- Keeps component tape from rising out of an open track, just before the tape runs under a hinged guide. The tape comes off a reel and tends to curl.
- Datum: the rear of two M2 screws in the feeder's flat side face. The second is 7 mm ahead and 2 below.
- Track: 8.4 wide and 1.2 deep, its open top 7.2 above the datum. The wall between track and side face is 1.25 thick.
- Tape: 8 wide, up to 1.1 thick. Thin tape must stay in as well. The operator threads it by hand from behind.
- Guide: when lifted, its side flange sweeps past 0.6 from the side face, from 10.8 ahead of the datum onward. The closed guide begins 13 ahead.
- Only the tape's own stiffness loads the part.
- Indoors, dry. 3,000 a year.

The guide's flange passes 0.6 from the side face, and that fixes how thick the keeper may be. In 0.5 mm sheet it slips underneath with 0.1 to spare. Stainless 304 needs no coating.

It is a flat plate with two 2.4 holes for the screws and one lip folded over the track. Its rear end stands 4.8 above the track, beside the tape as it is threaded; the 3.5 hole there takes no screw. The lip is 11 long, so it ends 1 mm short of the closed guide, and it reaches across most of the track's width. Its free corners are rounded by 2.

A square fold would hold the lip 0.5 above the track's wall, the height of the bend's inner radius, and thin tape could slide out through that gap. Folding to 94 degrees slopes the lip down, so its tip ends 1.14 above the track's floor. The thickest tape, 1.1, then passes with 0.04 to spare, but one degree of error in the fold moves the tip by 0.14. So the lip is held down on a 1.15 gauge strip in the track while the screws are tightened; the holes let the plate move 0.2 up or down, which takes up that error.

The piece is laser-cut, bent once and tumbled, so the tape meets no burr.

The model, in CadQuery:

```python
"""Tape keeper.

x runs ahead, y up and z out from the side face; the datum, the rear screw, is at (205, 61, 0).
"""

import cadquery as cq

SHUTTER_T = 0.5
TRACK_DEPTH = 1.2
TRACK_Y = 67
DECK_Y = TRACK_Y + TRACK_DEPTH
KEEPER_SCREWS = [(205, 61), (212, 59)]

# each corner is (x, y, radius)
corners = [
    (191, 73, 4), (191, 61, 4), (203, 56, 3), (206, 51, 2), (217, 51, 2),
    (217, DECK_Y, 0), (206, DECK_Y, 0), (206, 65, 1), (200, 65, 1), (200, 73, 4),
]

keeper = cq.Workplane("XY").polyline([(x, y) for x, y, _ in corners]).close().extrude(SHUTTER_T)
for x, y, radius in corners:
    if radius:
        keeper = keeper.edges(cq.selectors.NearestToPointSelector((x, y, SHUTTER_T / 2))).fillet(radius)

keeper = (
    keeper.faces(">Z").workplane(origin=(0, 0, 0))
    .pushPoints(KEEPER_SCREWS).hole(2.4)
    .pushPoints([(195.5, 66)]).hole(3.5)
)

# a lip over the track keeps the tape in it
width, leg, angle = 217 - 206, 8, 94
bend = (
    cq.Workplane("XZ", origin=(206, DECK_Y, 0))
    .rect(width, SHUTTER_T, centered=False)
    .revolve(angle, (0, -SHUTTER_T, 0), (-1, -SHUTTER_T, 0))
)
lip = (
    cq.Workplane("XY")
    .box(width, leg, SHUTTER_T, centered=False)
    .edges("|Z and >Y").fillet(2)
    .translate((206, DECK_Y, 0))
    .rotate((206, DECK_Y, -SHUTTER_T), (217, DECK_Y, -SHUTTER_T), -angle)
)

result = keeper.union(bend).union(lip)
```
